Job: hold a robot's shoulder joint out from the frame in its torso. Distances are from the robot's middle, along the shoulder axis.

The frame's face is at 50, with a 60 mm bore and six M5 threads on a 94 mm circle. The joint module is 61.96 mm in diameter and lies between 83.5 and 165.5. It has six radial M3 threads at 158, every 60° from 30°, and its wires leave from the middle of its rear end. The next link starts 1 mm beyond and is 70 mm in diameter; the two should look like one tube. A sprung ring, 8 wide and 1 thick, hides the radial screws.

The torso's shell leaves 110 mm diameter as far as 65, narrowing from 86 there to 78 at 84 and beyond. The arm puts 80 N m of bending and 70 N m of torsion into the module's end. Indoors; 300 a year.

The part is round throughout and hollow, so it is turned from 6061 tube, then drilled in a jig and painted, with the bore, the spigot and the flange's rear face masked: paint would fill the 0.04 mm of play in both fits.

A flange of 106 × 8 mm takes the six M5 screws, and a short spigot centres it in the frame's 60 mm bore. From 84 mm at the flange the outside narrows in a cone to 70 mm, blended in with a 100 mm radius, and stays inside the shell's opening.

The module slides into a 62 mm bore from the outer end until it meets a shoulder at 83.5. Behind that a 54 mm bore lets the wires through. A groove 8 wide and 1 deep at 158 takes the cover ring, and six countersunk M3 holes lie in its floor.

The wall is 4 mm, and 3 mm in the groove. There the section modulus is about 9,500 mm³, so 80 N m gives 8 MPa in bending, and 70 N m adds 4 MPa in shear. The edges of the countersunk holes raise this to 30 to 40 MPa, where 6061-T6 yields at about 240 MPa. Stiffness and the screw heads set the wall, not strength.

The model, in FreeCAD:

```python
"""Shoulder barrel."""

import math
import FreeCAD as App
import Part
from FreeCAD import Vector

CLEARANCE = {2: 2.2, 2.5: 2.7, 3: 3.4, 4: 4.5, 5: 5.5, 6: 6.6, 8: 9}
SUNK_HEAD, SUNK_BELOW = 2.24, 0.2  # ISO 10642: head over shank, and how far it lies under the face
SLIP = 0.04
ARM_X = 249
SEAM = 1
BAND_W, BAND_T = 8, 1
J1_SEAM = -83
YOKE_NECK_D = 70

LARGE_D, LARGE_END = 62, 84  # diameter and length of the large module
LARGE_RADIAL_ANGLES = (30, 90, 150, 210, 270, 330)
OUTPUT_PROUD = 2
CASE_RADIAL = 9.5
BARREL_START, BARREL_FLANGE_D, BARREL_FLANGE_T, BARREL_CIRCLE, BARREL_PILOT = 50, 106, 8, 94, 60
BARREL_ROOT_D, BARREL_FLARE_END = 84, 100
X, Z, ORIGIN = Vector(1, 0, 0), Vector(0, 0, 1), Vector(0, 0, 0)


def on_circle(count, d, first=0):
    angles = [math.radians(first + 360 * k / count) for k in range(count)]
    return [(d / 2 * math.cos(a), d / 2 * math.sin(a)) for a in angles]


def points(corners):
    """Points (radius, height) in the XZ plane."""
    return [Vector(u, 0, v) for u, v in corners]


def make_shoulder_barrel():
    """It flares into the flange on the shoulder frame; z runs outward from the robot's middle."""
    r, end, root = YOKE_NECK_D / 2, ARM_X + J1_SEAM - SEAM / 2, BARREL_START + BARREL_FLANGE_T
    band, stop, pilot = end + OUTPUT_PROUD - CASE_RADIAL, end + OUTPUT_PROUD - LARGE_END, (BARREL_PILOT - SLIP) / 2

    # The flare runs into the neck through an arc
    bend, knee = 100, BARREL_FLARE_END - 12
    slope = math.atan2(BARREL_ROOT_D / 2 - r, knee - root)
    centre_r, centre_z = r + bend, knee + bend * math.tan(slope / 2)
    arc_top, arc_middle, arc_foot = [
        (centre_r - bend * math.cos(a), centre_z - bend * math.sin(a)) for a in (0, slope / 2, slope)
    ]

    lines = Part.makePolygon(points([
        arc_top,
        (r, band - BAND_W / 2),
        (r - BAND_T, band - BAND_W / 2),
        (r - BAND_T, band + BAND_W / 2),
        (r, band + BAND_W / 2),
        (r, end - 0.5),
        (r - 0.5, end),
        (LARGE_D / 2 + 0.5, end),
        (LARGE_D / 2, end - 0.5),
        (LARGE_D / 2, stop),
        (27, stop),
        (27, BARREL_START - 3),
        (pilot - 0.5, BARREL_START - 3),
        (pilot, BARREL_START - 2.5),
        (pilot, BARREL_START),
        (BARREL_FLANGE_D / 2, BARREL_START),
        (BARREL_FLANGE_D / 2, root),
        (BARREL_ROOT_D / 2, root),
        arc_foot,
    ]))
    arc = Part.Arc(*points([arc_foot, arc_middle, arc_top])).toShape()
    barrel = Part.Face(Part.Wire(lines.Edges + [arc])).revolve(ORIGIN, Z, 360)

    # Flange screws, M5
    cutters = [
        Part.makeCylinder(CLEARANCE[5] / 2, BARREL_FLANGE_T + 1, Vector(x, y, BARREL_START - 0.5))
        for x, y in on_circle(6, BARREL_CIRCLE)
    ]

    # Countersunk radial screws, M3, from the floor of the band's groove
    face, hole, sink = r - BAND_T, CLEARANCE[3] / 2, (SUNK_HEAD * 3 + 2 * SUNK_BELOW) / 2
    profile = Part.makePolygon(points([
        (face + 0.5, band),
        (face + 0.5, band + sink + 0.5),
        (face - (sink - hole), band + hole),
        (face - 3.2, band + hole),
        (face - 3.2, band),
        (face + 0.5, band),
    ]))
    screw = Part.Face(profile).revolve(Vector(0, 0, band), X, 360)
    cutters += [screw.rotated(ORIGIN, Z, angle) for angle in LARGE_RADIAL_ANGLES]

    return barrel.cut(cutters)


result = make_shoulder_barrel()
Part.show(result)
```
